Under each end of a small robot car a 12 mm steel ball rolls freely in any direction, and this part houses it; 10,000 are needed a year. From the deck's underside, the ball's centre is 8.3 mm down and the floor 14.4 mm; four 3 mm support balls on the diagonals sit 3.0 mm down at 5.3 mm radius, and a separate cap lies against the deck, 1.5 mm thick, with a 12.2 mm skirt reaching 3.4 mm down and four diagonal lugs 3.8 mm wide. The deck is 1.6 mm thick with two 2.2 mm holes 16 mm apart astride the ball, each support ball pushes outward with up to 8.5 N before the cap's stop takes over, the ball must stay in when the car is lifted, and the housing must clear the floor by 3 mm.

Everything loads from the deck side, so the cup is a bore open at the top with a lip at the bottom. Acetal suits it because steel slides on it without grease, and injection moulding forms bore and windows with one core.

The bore leaves 0.15 mm around the ball. It follows the ball below its centre and ends 11 mm down, where the opening is 11.05 mm. The lip therefore overlaps the ball by 0.47 mm all round and keeps it in, and the cup clears the floor by 3.4 mm.

Four windows, 2.6 mm wide, cut the 1.1 mm wall on the diagonals. They are narrower than the 3 mm support balls, so their edges seat them. Shallow recesses above, 4.0 mm wide, take the cap's lugs.

Two ears stand 16 mm apart. Their pilots are 1.6 mm across and 7 mm deep, for 8 mm tapping screws that enter 6.4 mm past the deck.

CAD program (build123d, mm):

```python
"""Caster cup."""

from math import radians, sin, tan
from build123d import *

UP = (Align.CENTER, Align.CENTER, Align.MIN)
DOWN = (Align.CENTER, Align.CENTER, Align.MAX)
SIDES = (-1, 1)  # left, right
DRAFT = 0.6  # degrees; the pilots and the lugs' seats are straight
WHEEL_D = 42
AXLE_Z = WHEEL_D / 2
MOTOR_H = 10
DECK_T = 1.6
LOWER_TOP = AXLE_Z - MOTOR_H / 2
LOWER_Z = LOWER_TOP - DECK_T
CASTER_SPAN = 16
CASTER_LIFT = 0.1  # clear of the unstretched tyres' plane
BALL_D, BALL_PLAY, SUPPORT_D = 12, 0.15, 3
CUP_D, CUP_H, CUP_EAR_D, CUP_EAR_H, CUP_ROUND = 14.7, 11, 5.6, 8.3, 1
CUP_PILOT, CUP_PILOT_DEPTH = 1.6, 7
WINDOW_W, WINDOW_DEPTH, WINDOW_ANGLE = 2.6, 5.6, 45
LUG_W = 3.8
CAP_PLAY = 0.1
BALL_Z = CASTER_LIFT + BALL_D / 2 - LOWER_Z
SUPPORT_R = (BALL_D + SUPPORT_D) / 2 * sin(radians(45))  # the support balls touch at 45 degrees
CAP_T = -(BALL_Z + SUPPORT_R + SUPPORT_D / 2)


def lean(height):
    """How far a drafted wall leans over this height."""
    return height * tan(radians(DRAFT))


def rod(diameter, z0, z1, points=((0, 0),), mode=Mode.ADD):
    """Adds upright cylinders to the part in hand, or cuts them from it."""
    with Locations(*[(x, y, z0) for x, y in points]):
        Cylinder(diameter / 2, z1 - z0, align=UP, mode=mode)


CUP_EARS = [(s * CASTER_SPAN / 2, 0) for s in SIDES]
CUP_BORE_R = BALL_D / 2 + BALL_PLAY


def cup_block():
    """The cup's outer shape."""
    with BuildPart() as ears:
        with BuildSketch():
            SlotCenterToCenter(CASTER_SPAN, CUP_EAR_D)
        extrude(amount=-CUP_EAR_H, taper=DRAFT)
        fillet(ears.edges().group_by(Axis.Z)[0], CUP_ROUND)
    with BuildPart() as body:
        Cone(CUP_D / 2 - lean(CUP_H), CUP_D / 2, CUP_H, align=DOWN)
        fillet(body.edges().sort_by(Axis.Z)[0], CUP_ROUND)
        add(ears.part)
    return body.part


with BuildPart() as cup:
    add(cup_block())
    with BuildSketch(Plane.XZ):  # the bore ends in a lip that keeps the ball in
        with BuildLine():
            Polyline((0, BALL_Z - CUP_BORE_R), (0, 0), (CUP_BORE_R + lean(-BALL_Z), 0), (CUP_BORE_R, BALL_Z))
            CenterArc((0, BALL_Z), CUP_BORE_R, -90, 90)
        make_face()
    revolve(axis=Axis.Z, mode=Mode.SUBTRACT)
    with BuildSketch(Plane.XY.offset(-WINDOW_DEPTH)):  # each window's edges seat a support ball
        with PolarLocations(CUP_BORE_R, 4, WINDOW_ANGLE):
            Rectangle(4, WINDOW_W)
    extrude(amount=WINDOW_DEPTH, taper=-DRAFT, mode=Mode.SUBTRACT)
    with PolarLocations(CUP_BORE_R, 4, WINDOW_ANGLE):  # seats for the cap's lugs
        Box(4, LUG_W + 2 * CAP_PLAY, CAP_T, align=DOWN, mode=Mode.SUBTRACT)
    rod(CUP_PILOT, -CUP_PILOT_DEPTH, 0, CUP_EARS, Mode.SUBTRACT)
    with Locations(*CUP_EARS):
        Cone(CUP_PILOT / 2, CUP_PILOT / 2 + 0.3, 0.3, align=DOWN, mode=Mode.SUBTRACT)

result = cup.part
```
